The piston rod of an air cylinder swings a gripper jaw through a fork and a lever, and this part is their hinge. The fork is 32 mm wide with a 16 mm gap, the lever in it is 15 mm thick, and both have 16 mm holes. The cylinder pulls with at most 2,350 N, at every bag, while the lever turns about 45°. It must come out by hand for service, yet not work loose in shaking and dust. Each robot has two jaws with one hinge apiece: 120 a year.

Strength is no issue at this diameter. In double shear 2,350 N makes 6 MPa, and bending between the fork's cheeks about 24. The holes fix the size, and wear decides the material: C45, zinc-plated against corrosion.

The shank is 15.94 mm, a sliding fit that still goes in by hand. A head of 22 mm, 4 mm thick, stops it on one side. On the other, a groove of 12 mm root diameter takes a DIN 6799 clip. It starts 32.3 mm from the head, so the clip sits just outside the fork and leaves little end play.

The shank runs on to 38 mm, which backs the clip with solid metal, and its end is chamfered by 1 mm to find the holes. Everything is turned in one chucking and parted off.

The model, in build123d:

```python
"""Clevis pin."""

from build123d import *

CLEVIS_PIN_D = 16
ROD_CLEVIS = (32, 16)


def outline(corners):
    """A polygon; a corner (x, y, r) is rounded."""
    with BuildSketch() as s:
        with BuildLine():
            Polyline(*[c[:2] for c in corners], close=True)
        make_face()
        for x, y, r in (c for c in corners if len(c) > 2):
            fillet(s.vertices().sort_by_distance((x, y, 0))[0], r)
    face = s.sketch.face()
    return face if face.normal_at().Z > 0 else -face


def half_section(corners):
    """Corners (radius, z) of a turned piece, ready to revolve about z."""
    return Plane.XZ * outline(corners)


def clip_groove(clevis):
    """Diameter, place and width, for a DIN 6799 clip."""
    return 12, clevis[0] + 0.3, 1.5


clevis = ROD_CLEVIS

r, (root, start, width) = (CLEVIS_PIN_D - 0.06) / 2, clip_groove(clevis)
with BuildPart() as p:
    revolve(half_section([(0, -4), (10.5, -4), (11, -3.5), (11, 0), (r, 0), (r, start), (root / 2, start), (root / 2, start + width), (r, start + width),
                          (r, clevis[0] + 5), (r - 1, clevis[0] + 6), (0, clevis[0] + 6)]))

result = p.part
```
